This is the fixed foot of a heavy robot arm; we need 1,500 a year. Measure from the floor and the vertical turning axis; angles run anticlockwise from straight ahead, seen from above.

- Floor plate: eight M24 at 400 mm radius, at 37.5 and 52.5 degrees in each quadrant; 45 mm guide sleeves at 37.5 and 217.5.
- Turning drive: its fixed face lies 172 mm up, with a 170 mm spigot and twelve M16 threads facing down on 112 mm radius. Its 10 mm oil drain faces down, 148 mm to the left. An 8 mm pin 140 mm ahead of the axis clocks it.
- Stop pin: 50 mm across, sunk 60 mm, 262 mm behind the axis, from a face 206 mm up. A crash puts 48 kN on it 104 mm higher.
- Zero gauge: its upper 8 mm pin enters the column 260 mm ahead of the axis; its lower one needs a seat straight below.
- Rear: a 600 × 166 mm plug panel 640 mm behind the axis, and dry room for a 110 × 150 mm circuit board.

A 40 mm cable bundle runs from there up the middle. Loads are 30 kN m tilting and 12.7 kN m twisting. Above 290 mm the column turns. Expect coolant.

The foot has to spread a tilting moment and also house cables, so it is a hollow shape with many bosses. Ductile iron, sand cast round a core, gives that in one piece, with walls from 10 mm up. Only the seats are milled.

The drive stands on a deck 32 mm thick. Its twelve screws go in from below, through an opening in the underside. The tilt loads the worst floor bolt with 2 × 30 kN m / (8 × 0.4 m) = 19 kN, little for an M24. The bolts clamp solid columns 84 mm high, in pockets open to the top.

Between plain columns and the side walls the core would be too thin: at most 9 mm at the front, and down to 3.7 mm at the rear, where the sand would break or burn in. So these gaps are filled with iron wherever they would be narrower than 12 mm. In each rear corner the core then hangs on a neck 12.7 mm wide, between a column and the wall of the rear box. A 40 mm opening in the floor, outside that box, holds the core there and lets the sand out. The 45 mm bores for the two guide sleeves would leave only 3.5 mm of iron at the side of their 52 mm columns. A collar 80 mm wide, reaching 30 mm above the floor, is cast round each of these two and leaves 17.5 mm. Each collar runs at its full width into the wall next to it, so that no thin sand lies beside the joint.

The stop pin's boss stands on a 14 mm rib across the casting, which takes the crash load into the side walls. At the rear the casting becomes a box with a hatch on top and a window for the panel. A 12 mm wall with a 70 mm hole for a cable grommet keeps that box dry. The drain runs down into the deck and out to a plug on the left.

CAD program (CadQuery, mm):

```python
"""Base."""

import cadquery as cq
from math import acos, atan2, cos, degrees, hypot, radians, sin, tan

X, Y, Z, ORIGIN = cq.Vector(1, 0, 0), cq.Vector(0, 1, 0), cq.Vector(0, 0, 1), cq.Vector(0, 0, 0)
PITCH = {3: 0.5, 4: 0.7, 5: 0.8, 6: 1, 8: 1.25, 10: 1.5, 12: 1.75, 16: 2, 20: 2.5, 24: 3}
STOCK = 3  # on the machined faces of castings
LEAD_IN = 0.8  # chamfer of bores, spigots and shaft ends
GLAND = (2.5, 1.55)  # an O-ring's cord of 2: width and depth of its groove, for 23% squeeze


def polar(r, angle, centre=(0, 0)):
    return centre[0] + r * cos(radians(angle)), centre[1] + r * sin(radians(angle))


def ring(z, r, count):
    """Points on a bolt circle, at so many even steps, the first half a step round."""
    return [(*polar(r, 360 * (k + 0.5) / count), z) for k in range(count)]


def corners(points):
    """An outline as (start, middle, end) of each corner, from points (x, y) or (x, y, radius)."""
    path = []
    for before, here, after in zip([points[-1], *points], points, [*points[1:], points[0]]):
        p = cq.Vector(*here[:2])
        if len(here) < 3:
            path.append((p, None, p))
            continue
        a, b = (cq.Vector(*before[:2]) - p).normalized(), (cq.Vector(*after[:2]) - p).normalized()
        half = acos(a.dot(b)) / 2
        path.append((p + a * (here[2] / tan(half)), p + (a + b).normalized() * (here[2] / sin(half) - here[2]), p + b * (here[2] / tan(half))))
    return path


def oblong(x0, x1, y0, y1, r):
    return corners([(x0, y0, r), (x1, y0, r), (x1, y1, r), (x0, y1, r)])


def belt(circles, inset=0):
    """The outline of a belt laid anticlockwise round circles (x, y, r)."""
    normals = [degrees(atan2(b[1] - a[1], b[0] - a[0]) - acos((a[2] - b[2]) / hypot(b[0] - a[0], b[1] - a[1]))) for a, b in zip(circles, [*circles[1:], circles[0]])]
    return [tuple(cq.Vector(*polar(c[2] - inset, on + (off - on) % 360 * share, c)) for share in (0, 0.5, 1)) for c, on, off in zip(circles, [normals[-1], *normals], normals)]


def both_sides(half):
    return [*half, *[(x, -y, *r) for x, y, *r in reversed(half)]]


REDUCER_FACE, REDUCER_SPIGOT, CARRIER_DOWEL_R = (112, 12), 170, 140
CLAMP_FOOT = 18
FOOT_PLAN = both_sides([(-640, -360), (268, -360, 130), (377, -251, 130)])
FOOT_ROOM = both_sides([(-622, -347, 20), (263, -347, 117), (364, -246, 117)])
BASE_WALL, FOOT_HIGH, BASE_FLOOR, BASE_TOP, BASE_DECK, BOX_TOP, BOX_HALF, PANEL_X = 12, 92, 20, 172, 140, 213, 360, -640
BASE_CONE = [(0, 80), (350, 80), (350, 90), (204, 128, 14), (196, BASE_TOP + STOCK), (0, BASE_TOP + STOCK)]
BASE_CONE_ROOM = [(0, 60), (330, 60), (330, 82), (180, 116, 14), (172, BASE_DECK - STOCK, 10), (0, BASE_DECK - STOCK)]
BOX_SIDE = [(-665, STOCK), (-430, STOCK), (-430, BOX_TOP, 14), (-741, BOX_TOP, 16)]
BOX_ROOM, BOX_HATCH, BOX_PORCH, PANEL_WINDOW = (-622, -444, -346, 346, 20), (-620, -472, -306, 306, 20), (-336, 336, -30, 192, 15), (-270, 270, 45, 160, 15)
HUMP = [(80, both_sides([(-445, -345), (-110, -335), (-20, -150)])), (150, both_sides([(-445, -335), (-205, -290), (-130, -130)])), (200, both_sides([(-445, -325), (-330, -250), (-235, -90)]))]
CABLE_WAY = (-190, 190, 50, 178, 30)  # from the connection box into the hump
LIFTING_LUG, LUG_HOLE = [(-440, 80), (-334, 80), (-334, 220, 42), (-440, 220, 42)], (-378, 176)
ANCHOR_R, ANCHOR_ANGLES, ANCHOR_SEAT = 400, (37.5, 52.5), 84
ANCHORS = [[polar(ANCHOR_R, 90 * k + a) for a in ANCHOR_ANGLES] for k in range(4)]
REAR_FEET = [(-610, -320), (-610, 320)]
ANCHOR_RUN_OUTS = [[(152, 324 * side, 20), (243, 311 * side, 33)] for side in (-1, 1)]  # the front pockets run back along the sides
# Iron where the core would be thinner than 12 beside the bolt columns: each outline starts inside a column and ends beyond the wall's face
ANCHOR_FILLS = [[(x, y * side) for x, y in outline] for side in (-1, 1) for outline in (
    [(317, 221), (390, 221), (390, 390), (221, 390), (221, 317)], [(-266, 317), (-221, 317), (-221, 360), (-266, 360)])]
# Collars round the bores of the guide sleeves; one runs into the front wall, the other into the wall of the connection box
GUIDE_COLLAR_HIGH = 30
GUIDE_COLLARS = [[(wall, y - 40), (wall, y + 40), (x + inward, y + 40, 20), (x + inward, y - 40, 20)]
                 for (x, y), inward, wall in ((ANCHORS[0][0], -40, 370), (ANCHORS[2][0], 40, -362))]
CORE_PRINTS, CORE_PRINT_D = [(-325, 316 * side, 0) for side in (-1, 1)], 40  # openings in the floor that hold the core's rear corners
STOP_PIN_AT, STOP_PIN_D, STOP_PIN_SUNK, STOP_BOSS_D, STOP_RIB_Z = cq.Vector(-262, 0, 206), 50, 60, 84, 110
ZERO_BLOCK, ZERO_BLOCK_TOP = (235, 332, -25, 70, 8), 135
BASE_PADS = [(*p, 0) for p in sum(ANCHORS, REAR_FEET)]
BASE_SEATS = [(*p, ANCHOR_SEAT) for p in sum(ANCHORS, [])]
HATCH_SPOTS = [(x, 160 * k, BOX_TOP) for x in (-634, -458) for k in range(-2, 3)]
PANEL_SPOTS = [(PANEL_X, 142.5 * k, z) for k in range(-2, 3) for z in (32, 174)]
BELLY_Z, BELLY_R = 9, 178
BELLY_SPOTS = ring(BELLY_Z, BELLY_R, 6)
SMB_SPOTS = [(-545 + x, -205 + y, BASE_FLOOR) for x in (-49, 49) for y in (-69, 69)]
BATTERY_SPOTS = [(-545 + x, -100, BASE_FLOOR) for x in (-42, 42)]
BASE_CLAMP_AT, EARTH_AT, TRUNK_D = (-325, 0, BASE_FLOOR), (-500, 150, BASE_FLOOR), 40
BULKHEAD_AT, BULKHEAD_HOLE = (-368, 0, BASE_FLOOR + CLAMP_FOOT + TRUNK_D / 2), 70  # the wall that keeps the connection box dry
GUIDE_BORES = [(*p, 0) for p in (ANCHORS[0][0], ANCHORS[2][0])]  # H7, for the guide sleeves of the floor plate
ZERO_BOSSES, ZERO_1_R = [(256, -45, 120), (252, 140, 113)], 260
HATCH_RIM, HATCH_RECESS = (-660, -435, -348, 348, 16), (-649, -443, -336, 336, 10)
PANEL_SEAT = (-306, 306, 14, 190, 10)
PANEL_PAD = (-301, 301, 19, 187, 9)  # the stock on the connector plate's seat
HATCH_DRAINS = [(HATCH_RECESS[1] - 2, -420, y - 8, y + 8, 1) for y in (-80, 80, 240)]  # notches through the front rim, their floors under the seat
DRAIN_R, DRAIN_D, DRAIN_Z = 148, 10, 153
DRAIN_PLUG, DRAIN_WAY = (0, 206, DRAIN_Z), (0, DRAIN_R, BASE_TOP)


def facing(at, out):
    return cq.Plane(at, Y if out.x else X, out)


def sketch(outline, workplane):
    """A closed outline drawn on a workplane."""
    for k, (start, middle, end) in enumerate(outline):
        workplane = workplane.lineTo(start.x, start.y) if k else workplane.moveTo(start.x, start.y)
        if middle is not None:
            workplane = workplane.threePointArc(middle, end)
    return workplane.close()


def slab(outline, plane, start, end):
    """An outline extruded square to a plane."""
    return sketch(outline, cq.Workplane(plane).workplane(offset=start)).extrude(end - start)


def spun(section, axis=Z, at=ORIGIN):
    """A section of points (r, height) revolved about an axis."""
    x_dir = facing(at, axis).xDir
    return sketch(corners(section), cq.Workplane(cq.Plane(at, x_dir, x_dir.cross(axis)))).revolve(360, (0, 0, 0), (0, 1, 0))


def rod(at, axis, d, start, end, bore=0):
    section = cq.Workplane(facing(at, axis)).workplane(offset=start).circle(d / 2)
    if bore:
        section = section.circle(bore / 2)
    return section.extrude(end - start)


def rods(spots, d, start, end):
    """Upright rods, from start to end above each spot."""
    return cq.Workplane("XY", origin=(0, 0, start)).pushPoints(spots).circle(d / 2).extrude(end - start)


def boss(at, out, d, high, edge=2):
    """A cast boss with its top at the given point, and 5 degrees of draft."""
    return spun([(0, 0), (d / 2, 0, edge), (d / 2 + high * tan(radians(5)), -high), (0, -high)], out, at)


def flowing(sections, blend):
    """A smooth loft through polygons (height, points), their corners blended over the length blend."""
    wires = []
    for z, points in sections:
        spots, curves, edges = [cq.Vector(*p, z) for p in points], [], []
        for before, here, after in zip([spots[-1], *spots], spots, [*spots[1:], spots[0]]):
            a, b = [here + (p - here) * min(blend / (p - here).Length, 0.48) for p in (before, after)]
            curves.append([a, here, b])
        for curve, following in zip(curves, [*curves[1:], curves[0]]):
            edges += [cq.Edge.makeBezier(curve), cq.Edge.makeLine(curve[2], following[0])]
        wires.append(cq.Wire.assembleEdges(edges))
    return cq.Workplane(obj=cq.Solid.makeLoft(wires))


def inset_polygon(points, wall):
    """An anticlockwise polygon, each side moved in by a wall."""
    spots, moved = [cq.Vector(*p) for p in points], []
    for before, here, after in zip([spots[-1], *spots], spots, [*spots[1:], spots[0]]):
        a, b = Z.cross(here - before).normalized(), Z.cross(after - here).normalized()
        moved.append((here + (a + b) * (wall / (1 + a.dot(b)))).toTuple()[:2])
    return moved


def land(at, out, r0, r1, high=STOCK):
    """What facing a ring takes away."""
    return rod(at, out, 2 * r1, 0, high + 0.5, 2 * r0)


def bore(at, out, d, depth):
    return spun([(0, 0), (d / 2 + LEAD_IN, 0), (d / 2, -LEAD_IN), (d / 2, -depth), (0, -depth)], out, at)


def holes(spots, out, d, depth, thread=0, pitch=None):
    r = d / 2
    section = [(0, 0), (r, 0), (r, -depth), (0, -depth)]
    if thread:
        core = round(d - (pitch or PITCH[d]), 1) / 2
        section = [(0, 0), (r, 0), (r, -thread), (core, -thread), (core, -depth), (0, -depth)]
    return cq.Workplane().newObject([spun(section, out, at).val() for at in spots])


def anchor_pocket(pair, wall=0):
    return cq.Workplane(obj=cq.Solid.makeLoft([
        sketch(belt([(*p, r + wall) for p in pair]), cq.Workplane("XY", origin=(0, 0, z))).val()
        for r, z in ((38, ANCHOR_SEAT + 2 - 1.5 * wall), (62, BOX_TOP))]))


room = (
    slab(corners(FOOT_ROOM), "XY", BASE_WALL + 1, FOOT_HIGH - BASE_WALL)
    .union(spun(BASE_CONE_ROOM))
    .union(flowing([(z - BASE_WALL, inset_polygon(points, BASE_WALL)) for z, points in HUMP], 50))
    .union(slab(oblong(*BOX_ROOM), "XY", 40, BOX_TOP - 18))
    .union(slab(oblong(*CABLE_WAY), "YZ", -460, -410))
)
for pair in ANCHORS:
    room = room.cut(slab(belt([(*p, 26) for p in pair]), "XY", 0, 100))
    room = room.cut(anchor_pocket(pair, BASE_WALL))
for fill in ANCHOR_FILLS:
    room = room.cut(slab(corners(fill), "XY", 0, 100))
for collar in GUIDE_COLLARS:
    room = room.cut(slab(corners(collar), "XY", 0, GUIDE_COLLAR_HIGH))
for run_out in ANCHOR_RUN_OUTS:
    room = room.cut(slab(belt(run_out, -BASE_WALL), "XY", ANCHOR_SEAT + 2 - BASE_WALL, BOX_TOP))
room = (
    room.cut(rod(STOP_PIN_AT, Z, STOP_BOSS_D, -STOP_PIN_SUNK - BASE_WALL, 0))
    .cut(slab(oblong(STOP_PIN_AT.x - 7, STOP_PIN_AT.x + 7, -BOX_HALF, BOX_HALF, 3), "XY", STOP_RIB_Z, BOX_TOP))  # rib under the stop pin
    .cut(rod(ORIGIN, Z, 2 * BELLY_R + 50, 0, BELLY_Z + BASE_WALL))
    .cut(rods(BELLY_SPOTS, 22, 0, 22))  # a boss behind each screw of the belly plate
    .cut(slab(oblong(-BOX_HALF, BOX_HALF, 0, BOX_TOP, 3), "YZ", BULKHEAD_AT[0], BULKHEAD_AT[0] + BASE_WALL))
    .union(rod(BULKHEAD_AT, X, BULKHEAD_HOLE, -1, BASE_WALL + 1))
    .cut(rods([*SMB_SPOTS, *BATTERY_SPOTS, BASE_CLAMP_AT, EARTH_AT], 22, -BASE_FLOOR, 0))
)

base = (
    slab(corners(FOOT_PLAN), "XY", STOCK, FOOT_HIGH)
    .faces(">Z").edges("not <X").fillet(12)
    .union(spun(BASE_CONE))
    .union(flowing(HUMP, 50))
)
for pair in ANCHORS:
    base = base.cut(anchor_pocket(pair))
for run_out in ANCHOR_RUN_OUTS:
    base = base.cut(slab(belt(run_out), "XY", ANCHOR_SEAT + 2, BOX_TOP).faces("<Z or >Z").edges().fillet(4))
base = base.union(slab(corners(BOX_SIDE), "XZ", -BOX_HALF, BOX_HALF).faces("<Y or >Y").edges().fillet(9))
for side in (-1, 1):
    base = base.union(slab(corners(LIFTING_LUG), "XZ", side * (BOX_HALF - 22), side * BOX_HALF))
base = base.union(boss(STOP_PIN_AT + Z * STOCK, Z, STOP_BOSS_D, 36))
base = base.union(slab(oblong(*ZERO_BLOCK), "XY", 85, ZERO_BLOCK_TOP).faces("<Z or >Z").edges().fillet(4))
for spot in ZERO_BOSSES:
    base = base.union(boss(spot, Z, 24, 14))
base = base.union(slab(oblong(*HATCH_RIM), "XY", BOX_TOP - 4, BOX_TOP + 4).faces("<Z or >Z").edges().fillet(2))
base = base.cut(slab(oblong(*HATCH_RECESS), "XY", BOX_TOP + STOCK, BOX_TOP + 5))
for notch in HATCH_DRAINS:
    base = base.cut(slab(oblong(*notch), "XY", BOX_TOP - 2, BOX_TOP + 5))
base = (
    base.union(boss(DRAIN_PLUG, Y, 28, 20))
    .union(rods(BASE_PADS, 66, -STOCK, STOCK + 2))
    .cut(room)
    .cut(rods(CORE_PRINTS, CORE_PRINT_D, 0, BASE_FLOOR))
    .cut(rod(STOP_PIN_AT, Z, STOP_PIN_D - 2 * STOCK, -STOP_PIN_SUNK, 2 * STOCK))
    .cut(rod(STOP_PIN_AT, Z, 24, -STOP_PIN_SUNK - BASE_WALL - 3, 0))  # vents the pin's seat
    .cut(slab(oblong(*BOX_HATCH), "XY", BOX_TOP - 30, BOX_TOP + 1))
    .cut(slab(oblong(*BOX_PORCH), "YZ", PANEL_X - 120, PANEL_X))
    .union(slab(oblong(*PANEL_PAD), "YZ", PANEL_X - STOCK, PANEL_X))
    .cut(slab(oblong(*PANEL_WINDOW), "YZ", PANEL_X - STOCK - 1, PANEL_X + 30))
    .cut(spun([(0, 0), (192, 0), (191, BELLY_Z), (165, BELLY_Z), (165, 40), (82, 40), (82, 200), (0, 200)]))
)

machining = cq.Workplane()
for tool in [
    *[land(at, -Z, 0, 40) for at in BASE_PADS],
    *[bore(at, -Z, 45, 16) for at in GUIDE_BORES],
    *[land(at, Z, 0, 27) for at in BASE_SEATS],
    land(Z * (BASE_TOP + STOCK), Z, 172, 200, 10),
    land(Z * BASE_TOP, Z, 80, 200),
    bore(Z * BASE_TOP, Z, REDUCER_SPIGOT, 37),
    land(STOP_PIN_AT, Z, 18, 46),
    bore(STOP_PIN_AT, Z, STOP_PIN_D, STOP_PIN_SUNK),
    rod(DRAIN_WAY, Z, 18 + GLAND[0], -GLAND[1], 0, 18 - GLAND[0]),
    land(Z * BASE_DECK, -Z, REDUCER_SPIGOT / 2, 128),
    slab(oblong(*HATCH_RECESS), "XY", BOX_TOP, BOX_TOP + STOCK + 1.5),
    slab(oblong(*PANEL_SEAT), "YZ", PANEL_X - STOCK - 1.5, PANEL_X),
    holes(ring(BASE_TOP, *REDUCER_FACE), Z, 17.5, 40),
    holes(BASE_SEATS, Z, 30, 95),  # for M24
    holes(HATCH_SPOTS, Z, 6, 15, 12),
    holes(PANEL_SPOTS, -X, 6, 14, 11),
    holes(BELLY_SPOTS, -Z, 6, 16, 13),
    holes(SMB_SPOTS, Z, 4, 12, 9),
    holes(BATTERY_SPOTS, Z, 4, 12, 9),
    holes([BASE_CLAMP_AT], Z, 8, 23, 20),
    holes([EARTH_AT], Z, 6, 13, 11),
    holes([(300, y, ZERO_BLOCK_TOP) for y in (0, 42)], Z, 12, 20, 15),
    *[holes([(LUG_HOLE[0], side * BOX_HALF, LUG_HOLE[1])], Y * side, 30, 23) for side in (-1, 1)],
    holes([(-35, -BOX_HALF, 62)], -Y, 20, 3),
    holes([(-623, -BOX_HALF, 73)], -Y, 10, 3),
    holes(ring(ANCHOR_SEAT + 2, ANCHOR_R - 14, 4), Z, 12, 26, 20),  # levelling
    holes(ZERO_BOSSES, Z, 8, 12, 9),
    # Each axis has a reamed seat on both sides of its joint. A gauge with two pins drops into them only at the axis's zero.
    holes([(ZERO_1_R, 0, ZERO_BLOCK_TOP)], Z, 8, 12),
    # One dowel or diamond pin clocks each flange of the arm: tight in one piece, a push fit in the other.
    holes([(CARRIER_DOWEL_R, 0, BASE_TOP)], Z, 8, 12),
    holes([DRAIN_WAY], Z, DRAIN_D, BASE_TOP - DRAIN_Z),
    holes([DRAIN_PLUG], Y, 16, 68, 14, pitch=1.5),
]:
    machining.add(tool)

result = base.cut(machining)
```
